Closes the rear end of the tubular grip of a surgical knife. 25 are needed each year.

Requirements:
- The grip is a plastic tube, 24 mm outside and 16 mm inside, cut square.
- Inside, a plunger with a rubber ring seals against the bore and slides 8 mm. Its end stands 62 to 70 mm from the tube's end. The surgeon's thumb moves it against about 4 N of drag, and should feel little more than that.
- The plunger carries cutting current in its core, so nothing conductive may close the tube.
- The hand should feel where the grip ends, with no sharp edge.
- It stays on for good, and is wiped with disinfectant.

At 25 a year a mould makes no sense, so the cap is turned from ABS bar, which insulates and bonds well.

A shank of 15.95 mm, 8 mm long, is glued into the bore. The head is 27 mm across and 4 mm thick, so it stands 1.5 mm proud of the grip all round and tells the hand where the end is. Its outer edge has a 1.5 mm radius.

The 1.5 mm hole through the middle matters most. With the shank in place, the room behind the plunger shrinks from 62 to 54 mm. Shut in, the air would rise by about 0.15 bar, which on a 16 mm bore is 3 N, nearly as much as the drag itself. The hole lets it breathe.

The part in OpenSCAD (millimetres):

```openscad
// Grip cap.

$fn = 96;

GLUE = 0.05;  // play in a bonded seat
EDGE = 0.3;
GRIP_BORE = 16;

vent = 1.5;  // its hole vents the room behind the plunger
plug_depth = 8;
head = 27;
head_height = 4;
head_round = 1.5;

plug_r = (GRIP_BORE - GLUE) / 2;
head_r = head / 2;

rotate_extrude()
    polygon(concat(
        [
            [vent / 2, -plug_depth],
            [plug_r - EDGE, -plug_depth],
            [plug_r, -plug_depth + EDGE],
            [plug_r, 0],
            [head_r - EDGE, 0],
            [head_r, EDGE]
        ],
        [for (i = [0 : 24])
            let (a = i * 90 / 24)
            [head_r - head_round + head_round * cos(a),
             head_height - head_round + head_round * sin(a)]],
        [[vent / 2, head_height]]
    ));
```
